This part closes the underside of a robot's foot against dust and splashes and carries small electrics inside; 1,000 are needed yearly. From the swivel axis, with x across and y rearward, the foot's 15 mm wide sealing land has an outer edge that wraps radius 220 about the axis and radius 17 about (±150, 232), then a box to x ±177 and y 390; its M5 threads lie on radius 212.5, at 15° behind and 15, 45 and 75° ahead of the x axis on both sides, and at (±181, 150), (±169.5, 265), (±167, 380) and (±56, 382.5). The land is 8 mm above the floor, and the part holds a circuit board at (80 ± 55, 333 ± 35), a cable clamp at (±49, 190), an 80 g battery at (−100 ± 40, 345) and a relay at (−120 ± 27, 280).

Height decides the thickness. Between land and floor there are 8 mm for a squeezed 0.8 mm gasket, the plate and the screw heads. With 3 mm of steel and button heads of 2.75 mm, 1.45 mm stays free.

The part is flat, so it is laser-cut from S235 and painted. Its outline follows the land's outer edge, which covers the whole sealing width. Sixteen 5.5 mm holes clear the M5 screws.

The electrics must not need loose nuts under the plate, where nobody can reach them once the robot stands. They sit on studs and standoffs pressed in from below. Those ten holes are drilled to size, because a press fit needs a truer bore than a clearance hole: four of 4.2 mm for the board, two of 5 mm for the clamp, and four of 4 mm for battery and relay.

The part in OpenSCAD (millimetres):

```openscad
// Bottom plate.

$fn = 96;

FOOT_R = 225;
FOOT_BACK = 395;
FOOT_BOX_W = 364;
BOTTOM_T = 3;
LAND_OUT = 5;
LAND_IN = 20;
BOARD_W = 120;
BOARD_H = 80;
BOARD_AT = [80, 333];
BATTERY = [52, 56, 20];
BATTERY_AT = [-100, 345];
RELAY_AT = [-120, 280];
RELAY_STUDS = [[-27, 0], [27, 0]];
GRIP_Y = 190;
GRIP_PITCH = 14;
eps = 0.1;

function polar(r, angle) = [r * cos(angle), r * sin(angle)];

module oblong(x0, x1, y0, y1, radius) {
    translate([x0 + radius, y0 + radius])
        offset(r = radius)
            square([x1 - x0 - 2 * radius, y1 - y0 - 2 * radius]);
}

// Holes right through the plate.
module holes(places, d) {
    for (p = places)
        translate([p[0], p[1], -eps])
            cylinder(d = d, h = BOTTOM_T + 2 * eps);
}

LAND_MID = (LAND_OUT + LAND_IN) / 2;
SIDE_SCREWS = [
    for (angle = [-75, -45, -15, 15]) polar(FOOT_R - LAND_MID, angle),
    [181, 150],
    [FOOT_BOX_W / 2 - LAND_MID, 265],
    [FOOT_BOX_W / 2 - 15, FOOT_BACK - 15],
    [56, FOOT_BACK - LAND_MID]
];
BOTTOM_SCREWS = [for (way = [1, -1], p = SIDE_SCREWS) [way * p[0], p[1]]];

module foot_plan(inset) {
    hull() {
        circle(r = FOOT_R - inset, $fn = 480);
        for (x = [-150, 150])
            translate([x, 232])
                circle(r = 22 - inset);
    }
}

// The skirt, round drum and rear box.
module foot_outline(inset) {
    foot_plan(inset);
    oblong(inset - FOOT_BOX_W / 2, FOOT_BOX_W / 2 - inset, 150, FOOT_BACK - inset, max(14 - inset, 3));
}

BOARD_SCREWS = [for (x = [-1, 1], y = [-1, 1]) [x * (BOARD_W / 2 - 5), y * (BOARD_H / 2 - 5)]];
STANDOFFS = [for (p = BOARD_SCREWS) BOARD_AT + p];
STRAP_STUDS = [for (x = [-1, 1]) [x * (BATTERY[0] / 2 + 14), 0]];
GRIP_STUDS = [for (x = [-1, 1]) [x * 3.5 * GRIP_PITCH, GRIP_Y]];

difference() {
    linear_extrude(BOTTOM_T)
        foot_outline(LAND_OUT);
    holes(BOTTOM_SCREWS, 5.5);
    holes(STANDOFFS, 4.2);
    holes(GRIP_STUDS, 5);
    translate(BATTERY_AT)
        holes(STRAP_STUDS, 4);
    translate(RELAY_AT)
        holes(RELAY_STUDS, 4);
}
```
